On a powered therapy glove, the end of the middle finger needs a covering that carries two actuator mounts on its back and follows the end joint from straight to 52°. The finger measures 19 mm wide by 17 mm deep where the covering begins and 17 by 14 mm near the tip. Measured along the back from the end joint's crease, the mounts are centred 20 mm toward the wrist and 18 mm toward the tip; both are sewn on from outside before the covering is closed. At the rear mount it overlaps the next panel by 18 mm. The back must keep its length under load, and our shaping manages one bend per piece. We need 20,000 a year.

Sewing the mounts needs an open piece, so this is a flat strip of 1.5 mm cloth, cut on a steel-rule die and folded over the fingertip on a last. It stays open along both sides until the mounts are on.

I shape it with the end joint bent by 52°, the only joint that the piece covers. The back keeps its length, so when the finger straightens the palm side, nearly 19 mm below, would have to grow by 19 × 0.91 = 17 mm. Cloth stitched to a weak finger shouldn't fight that. I slit the palm side across the crease, through the lowest 35% of the depth, and it gapes instead; only the sides above it still have to give.

The rear edge lies 9 mm behind the middle of the rear mount, which gives half of the 18 mm lap. The mouth is cut at a slant of 12°.

The part in CadQuery (millimetres):

```python
"""Middle pocket.

The origin lies on the outer face of the back, in the middle of the rear edge: 29 mm from the end joint's crease, toward the wrist.
x points toward the wrist, square to the slanted mouth, so it is tilted 12° from the back; z points away from the finger.
"""

import math
import cadquery as cq

LONG, TIP = (34, 42), (29, 52)
LONG_ANCHOR, SHORT_ANCHOR = 20, 15
EYE_HEIGHT = 10
PAD_SINK = 0.3
STALL_T = 1.5
MIDDLE_ROUTE = (LONG, LONG_ANCHOR, LONG, LONG_ANCHOR, TIP)
FINGER_ROWS = [(24, 22.4, 21), (34, 22.4, 21), (44, 22.4, 21), (54, 22.4, 21), (65, 22.4, 21), (77, 22.4, 20.5), (88, 22, 20), (95, 22, 20),
               (103, 21.5, 19.5), (113, 21, 19), (122, 21, 18.5), (132, 20.5, 18), (141, 20, 17)]
STALL_ROWS = [(s + (LONG_ANCHOR - SHORT_ANCHOR) * (s > 100), width, depth) for s, width, depth in FINGER_ROWS]
TIP_DOME, DOME_RINGS = 11, (25, 45, 62, 78)
CLOTH_DROP = EYE_HEIGHT - PAD_SINK
LAP = 9
FINGER_MOUTH = -12  # the slant of a pocket's mouth
SLIT_W, FINGER_SLIT = 0.15, 0.65


def pos(x, y, z):
    return cq.Location(cq.Vector(x, y, z))


def turn(angle):
    """A turn about y."""
    return cq.Location(cq.Vector(0, 0, 0), cq.Vector(0, 1, 0), angle)


def step(item):
    """From the start of an anchor (its length) or a bellows (its sizes) to its end."""
    if not isinstance(item, tuple):
        return pos(-item, 0, 0)
    return arc(item, item[0])


def arc_radius(bellows):
    return bellows[0] / math.radians(bellows[1])


def arc(bellows, s):
    """The place s along a bellows. A chain runs toward -x and curls toward -z."""
    radius = arc_radius(bellows)
    return pos(0, 0, -radius) * turn(-math.degrees(s / radius)) * pos(0, 0, radius)


def station(route, s):
    """The place s along a chain from its first bellows' start, seen from that bellows' middle."""
    place = arc(route[0], -route[0][0] / 2)
    for item in route:
        length = item[0] if isinstance(item, tuple) else item
        if s <= length:
            return place * (arc(item, s) if isinstance(item, tuple) and s > 0 else pos(-s, 0, 0))
        place, s = place * step(item), s - length
    return place * pos(-s, 0, 0)


def oval(place, width, depth, drop, full=2.8):
    """A stall's outline under a place of the chain: fuller on the back than on the palm side."""
    points = []
    for k in range(16):
        c, s = math.cos(k * math.tau / 16), math.sin(k * math.tau / 16)
        power = full if s > 0 else 2.2
        reach = (abs(c) ** power + abs(s) ** power) ** (-1 / power)
        point = place * pos(0, c * reach * width / 2, s * reach * depth / 2 - drop)
        points.append(cq.Vector(*point.toTuple()[0]))
    plane = cq.Plane(place)
    up, across = plane.zDir * (depth * math.pi / 16), plane.yDir * (width * math.pi / 16)
    points, ways = points + points[:1], [up, across * -1, up * -1, across, up]
    return cq.Wire.assembleEdges([
        cq.Edge.makeSpline(points[4 * k:4 * k + 5], tangents=[way * (1 / pace) for way in ways[k:k + 2]],
                           parameters=[n * pace for n in range(5)], scale=False)
        for k, pace in enumerate((1, 2, 1, 2))
    ])


def middle_of(k):
    """How far along the digit's chain the middle of its route's item k lies."""
    lengths = [item[0] if isinstance(item, tuple) else item for item in MIDDLE_ROUTE]
    return sum(lengths[:k]) + lengths[k] / 2


def on_back(s):
    """The place on the cloth under the digit's chain."""
    return station(MIDDLE_ROUTE, s) * pos(0, 0, -CLOTH_DROP)


def stall_ring(inset, share, s, width, depth):
    """An outline of a stall: its place, width, depth and drop."""
    return station(MIDDLE_ROUTE, s), (width - 2 * inset) * share, (depth - 2 * inset) * share, CLOTH_DROP + depth / 2


def stall(inset=0):
    """A gloved digit with its round tip; inset, its last."""
    end, *tip = STALL_ROWS[-1]
    dome = [(math.cos(a), end + (TIP_DOME - inset) * math.sin(a), *tip) for a in map(math.radians, DOME_RINGS)]
    rings = [stall_ring(inset, *row) for row in [(1, *row) for row in STALL_ROWS] + dome]
    return cq.Workplane(obj=cq.Solid.makeLoft([oval(*ring) for ring in rings]))


def stall_row(s):
    """A stall's sizes between two of its rows."""
    before, after = next(pair for pair in zip(STALL_ROWS, STALL_ROWS[1:]) if s <= pair[1][0])
    return [a + (b - a) * (s - before[0]) / (after[0] - before[0]) for a, b in zip(before, after)]


mouth_place = on_back(middle_of(3) - LAP) * turn(FINGER_MOUTH)
end_joint = middle_of(4)
crease_place = on_back(end_joint)

depth = stall_row(end_joint)[2]
slit = (
    cq.Workplane(cq.Plane(crease_place))
    .workplane(offset=-depth - 1)
    .rect(SLIT_W, 600)
    .extrude(depth + 1 - depth * FINGER_SLIT)
)

# the room beyond the mouth
room = cq.Workplane(cq.Plane(mouth_place)).center(-150, 0).box(300, 600, 600)

pocket = stall().intersect(room).cut(stall(STALL_T)).cut(slit)

result = cq.Workplane(obj=pocket.val().moved(mouth_place.inverse))
```
